A roller brush, 160 mm across its free bristles, throws water and grit, and needs a cover between two end plates 1,164 mm apart. From the brush's axis, the top of the rear frame rail is 39 mm up and 102 to 122 mm back, with an M5 groove along its middle. The front rail's top is 19 mm up and 85 to 105 mm ahead. The cover also carries instruments: a level seat at the front for a plate with two M4 screws 44 mm apart, and an upright front face for three small units, each with two M4 screws 18 mm apart. Separate caps will close its ends. It stands in sun and spray, and people see and touch it. The quantity is 200 a year.

A long shell of constant section suits folded sheet: 1.5 mm 5052, laser cut, folded, its crown rolled, then powder coated after the caps are welded on. At 200 a year a forming tool for this length would not pay.

The section does several jobs:

- A rear flange lies on the rail, with four M5 screws into the groove and two more holes for cable clips.
- Level shoulders, 75 mm above the brush's axis, give the front plate its seat. The upright front wall below takes the other units. M4 clinch nuts are pressed into both, since 1.5 mm is too thin to tap.
- Between the shoulders a crown of 93 mm radius stiffens the sheet, and leaves about 31 mm above the free bristles.
- The front wall ends on top of the front rail, so little spray passes between them.

The shoulders' outer corners have 8 mm radii; the creases beside the crown are sharp folds.

The end plates are as high as the rear rail, so the front wall's lowest 20 mm stand between them, in a gap of 1,164 mm. At the shell's full length of 1,164 mm, a powder coat of about 0.08 mm on each end would make the wall 0.16 mm too long, before any tolerance. So the blank is cut back by 1 mm at both ends of this wall, over its lowest 21 mm. That leaves about 0.9 mm at each end for tolerance once the hood is coated.

The model, in build123d:

```python
"""Hood. The origin is 15 mm above the brush's axis, in the middle of the length; x points to the rear, and z up."""

import math
from build123d import *

CLEAR = {3: 3.4, 4: 4.5, 5: 5.5, 6: 6.6, 8: 9, 10: 10.5, 12: 13}
CLINCH = {4: (5.4, 7.9, 2), 5: (6.4, 8.7, 2), 6: (8.7, 11, 4)}  # clinch nuts: shank, body, height
SENSOR_SCREWS = 18
HEAD_Y = 582
END_REAR = 122
END_TOP = 24
CELL = 20
RAIL_U, RAIL_VS = END_REAR - CELL / 2, [END_TOP - CELL / 2 - k * CELL for k in range(3)]
SCREW_V = RAIL_VS[1]
HOOD_T, HOOD_U, HOOD_SHOULDER, HOOD_CORNER = 1.5, 102, 60, 8
CREASE_U, CREASE_ANGLE, CROWN_R = 75, 50, 93
HOOD_FLANGE_U, HOOD_SCREW_YS = END_REAR - 1, (-574, -245, 245, 574)
HEAD_CLIP_YS = (90, 370)
WALL_PLAY = 1  # between each end plate and the front wall, for powder coat and tolerance
VISOR_SCREW_U = -85
VISOR_SCREWS = 44
TRACK_SENSOR_Y = 330  # two of the front wall's three units sit this far to either side of the middle
FRONT_SCREW_V = 41
SPLITTER_Y = -70


def at(point, z, x=(1, 0, 0)):
    """A piece at a point, with its own z and x along two directions."""
    return Location(Plane(origin=point, x_dir=x, z_dir=z))


def forward(x, y, z):
    return at((x, y, z), (-1, 0, 0), (0, 1, 0))


def pair(pitch):
    return -pitch / 2, pitch / 2


FRONT_SCREW_YS = [middle + y for middle in (-TRACK_SENSOR_Y, TRACK_SENSOR_Y, SPLITTER_Y) for y in pair(SENSOR_SCREWS)]


def folded(line, t, radii, plane=Plane.XZ):
    """Section of a bent sheet that lies to the left of a line; radii are those of the line's corners."""
    with BuildSketch(plane) as section:
        with BuildLine():
            FilletPolyline(*line, radius=radii)
            offset(amount=t, side=Side.LEFT)
        make_face()
    return section.sketch


CROWN_PEAK = HOOD_SHOULDER + CREASE_U * math.tan(math.radians(CREASE_ANGLE))  # where the crown's two tangents meet
HOOD_OUTLINE = [(HOOD_U, HOOD_SHOULDER), (CREASE_U, HOOD_SHOULDER), (0, CROWN_PEAK), (-CREASE_U, HOOD_SHOULDER), (-HOOD_U, HOOD_SHOULDER)]
HOOD_RADII = [HOOD_CORNER, HOOD_T, CROWN_R, HOOD_T, HOOD_CORNER]

line = [(HOOD_FLANGE_U, END_TOP + HOOD_T), (HOOD_U, END_TOP + HOOD_T), *HOOD_OUTLINE, (-HOOD_U, SCREW_V + CELL / 2)]
with BuildPart() as hood:
    extrude(folded(line, HOOD_T, [HOOD_T] + HOOD_RADII), HEAD_Y, both=True)
    with Locations(*[(-HOOD_U, y, END_TOP + WALL_PLAY) for y in pair(2 * HEAD_Y)]):  # the front wall's lower ends
        Box(4 * HOOD_T, 2 * WALL_PLAY, 2 * CELL, align=(Align.CENTER, Align.CENTER, Align.MAX), mode=Mode.SUBTRACT)
    with Locations(*[(RAIL_U, y, END_TOP) for y in HOOD_SCREW_YS + HEAD_CLIP_YS]):
        Hole(CLEAR[5] / 2, HOOD_T)
    with Locations(*[(VISOR_SCREW_U, y, HOOD_SHOULDER) for y in pair(VISOR_SCREWS)]):
        Hole(CLINCH[4][0] / 2, HOOD_T)
    with Locations(*[forward(-HOOD_U, y, FRONT_SCREW_V) for y in FRONT_SCREW_YS]):
        Hole(CLINCH[4][0] / 2, HOOD_T)

result = hood.part
```
